This is the roof of the sensor dome on a robotic lawn mower: a satellite antenna looks up through it, sun and rain fall on it, and now and then a hand leans on it. Take the centre of the clear window's top rim as origin, z up: the rim is 2.5 mm wide and 133 x 110 mm outside, with corners at (0, -55.6), (±69.2, -48.1), (±60, 51.8) and (0, 55.6) rounded with 146, 30, 26 and 196 mm, and a foam ring 3.6 mm wide on it must be held to 1.6 mm. Four towers at (±56, -8) and (±42, 38) end at z -15.4, where 2.9 mm screws come up from below by 7 mm, and a sensor 62 x 38 mm at (-16, -25) reaches z 0.6; 60,000 caps are made a year.

The antenna rules out metal and the sun asks for ASA, so the cap is an injection moulding. Its roof is 2.5 mm thick and flat in the middle, with edges that slope down all round and lead water off.

The cap's edge overhangs the window by 1.3 mm, and drips fall clear of the joint. A row of upright ribs inside the edge, 1.5 mm thick and about 15 mm apart, reaches 2 mm below it and keeps the foam ring in place.

Four bosses, 6 mm across at the tip, reach down to the towers. They set the foam's gap at 1.6 mm however hard the screws are tightened, and they take a leaning hand past the clear window. With the screws coming from below, no hole goes through the roof. The bosses are cored, because solid ones would leave sink marks on the face that everyone sees. The cores are 23 mm deep, much deeper than the screws need, and leave less than 3 mm of plastic above them. Cores of 20 mm would leave up to 5.8 mm, and it would sink.

The edge is kept thin as well: the hollow inside reaches out as far as the foam ring, and leaves 3.7 mm at the thickest place. With a hollow 1.8 mm narrower all round and an unbroken lip, the edge would be a solid band of about 5 mm, twice the roof, and would sink all round. At 3.7 mm it is still half as thick again as the roof, so the mould gives the outside a fine texture, which hides the slight sink that is left.

CAD program (CadQuery, mm):

```python
"""Head cap. The origin lies 41.4 mm below the centre of the window's top rim."""

import math
import cadquery as cq

THIN_WALL = 2.5
SMALL_PILOT = 2.3
SMALL_BOSS = 6.5
HOOD_Z = 10
HEAD = [(0, -60, 150), (74, -52, 34), (64, 56, 30), (0, 60, 200)]
VISOR_TOP = 43
VISOR_LEAN = 8
HEAD_TOP = 51.8
HEAD_SCREWS, HEAD_SEAT = [(56, -8), (42, 38)], 26
LIP_RIB, LIP_PITCH = (1.5, 1.7), 15  # ribs that hold the foam ring: thickness and depth, and how far apart


def lean(height, draft):
    return abs(height) * math.tan(math.radians(draft))


def both_sides(half):
    """A +x half, and its mirror image back to the start."""
    return [*half, *((-p[0], *p[1:]) for p in reversed(half) if p[0])]


def headings(corners):
    """The corners as points, the way from each to the next, and the turn at each."""
    points = [cq.Vector(c[0], c[1]) for c in corners]
    ways = [(b - a).normalized() for a, b in zip(points, points[1:] + points[:1])]
    return points, ways, [math.atan2(ways[k - 1].cross(way).z, ways[k - 1].dot(way)) for k, way in enumerate(ways)]


def shrunk(corners, inset):
    """Corners (x, y, radius), anticlockwise and inset smaller all round."""
    points, ways, turns = headings(corners)
    points = [p + cq.Vector(0, 0, 1).cross(ways[k - 1] + ways[k]) * (inset / (1 + math.cos(turns[k]))) for k, p in enumerate(points)]
    return [(p.x, p.y, max(c[2] - inset, 0.4)) for p, c in zip(points, corners)]


def outline(corners, z=0, inset=0):
    """The wire through corners (x, y, radius), drawn inset smaller all round, at height z."""
    corners = shrunk(corners, inset)
    points, ways, turns = headings(corners)
    reach = [c[2] * math.tan(abs(t) / 2) for c, t in zip(corners, turns)]
    room = [min(1, 0.98 * (points[k] - points[k - 1]).Length / max(reach[k] + reach[k - 1], 1e-9)) for k in range(len(points))]
    reach = [r * min(room[k], room[(k + 1) % len(room)]) for k, r in enumerate(reach)]
    start = points[-1] + ways[-1] * reach[-1]
    path = cq.Workplane("XY", origin=(0, 0, z)).moveTo(start.x, start.y)
    for k, p in enumerate(points):
        a, b = p - ways[k - 1] * reach[k], p + ways[k] * reach[k]
        path = path.lineTo(a.x, a.y).tangentArcPoint((b.x, b.y), relative=False)
    return cq.Face.makeFromWires(path.wire().val()).outerWire()


shape, edge = both_sides(HEAD), lean(VISOR_TOP - HOOD_Z, VISOR_LEAN)

# The outside, which has a fine texture
cap = cq.Workplane(obj=cq.Solid.makeLoft([
    outline(shape, VISOR_TOP, edge - 1.5),
    outline(shape, VISOR_TOP + 5.5, edge + 1.5),
    outline(shape, HEAD_TOP, edge + 11),
]))

# The hollow reaches out as far as the foam ring, so that the edge stays thin
cap = cap.cut(cq.Solid.makeLoft([
    outline(shape, VISOR_TOP - 2, edge + THIN_WALL + 0.2),
    outline(shape, VISOR_TOP + 3, edge + THIN_WALL + 0.6),
], True))
cap = cap.cut(cq.Solid.makeLoft([
    outline(shape, VISOR_TOP + 3, edge + THIN_WALL + 0.6),
    outline(shape, HEAD_TOP - THIN_WALL, edge + 9.7),
], True))

lip = outline(shape, 0, edge + THIN_WALL + 0.3 + LIP_RIB[1] / 2)  # runs through the middle of the ribs
lip_ribs = round(lip.Length() / LIP_PITCH)
rib_height = 6.5
flare = 2 * lean(rib_height, 0.7)
rib = (
    cq.Workplane("XY", origin=(0, 0, VISOR_TOP - 2))
    .rect(*LIP_RIB)
    .workplane(offset=rib_height)
    .rect(LIP_RIB[0] + flare, LIP_RIB[1] + flare)
    .loft(ruled=True)
    .val()
)
for k in range(lip_ribs):  # they hold the foam ring, and run up into the roof
    place = cq.Plane(origin=lip.positionAt(k / lip_ribs), xDir=lip.tangentAt(k / lip_ribs), normal=(0, 0, 1))
    cap = cap.union(cq.Workplane(obj=rib.moved(cq.Location(place))))

# Round bosses, wider toward the root
boss_height = HEAD_TOP - 2.2 - HEAD_SEAT
boss_radius = (SMALL_BOSS - 0.5) / 2
boss = cq.Workplane(obj=cq.Solid.makeCone(
    boss_radius, boss_radius + lean(boss_height, 0.6), boss_height, pnt=cq.Vector(0, 0, HEAD_SEAT)
))
for x, y in both_sides(HEAD_SCREWS):
    cap = cap.union(boss.translate((x, y, 0)))

# Cored holes for thread-forming screws, with a lead-in
floor = VISOR_TOP + 6  # cored up to the roof, against sink marks
pin = (
    cq.Workplane("XZ")
    .polyline([
        (0, floor),
        (SMALL_PILOT / 2 - lean(floor - HEAD_SEAT, 0.5), floor),
        (SMALL_PILOT / 2, HEAD_SEAT + 0.45),
        (SMALL_PILOT / 2 + 0.4, HEAD_SEAT),
        (0, HEAD_SEAT),
    ])
    .close()
    .revolve(360, (0, 0), (0, 1))
)
for x, y in both_sides(HEAD_SCREWS):
    cap = cap.cut(pin.translate((x, y, 0)))

result = cap
```
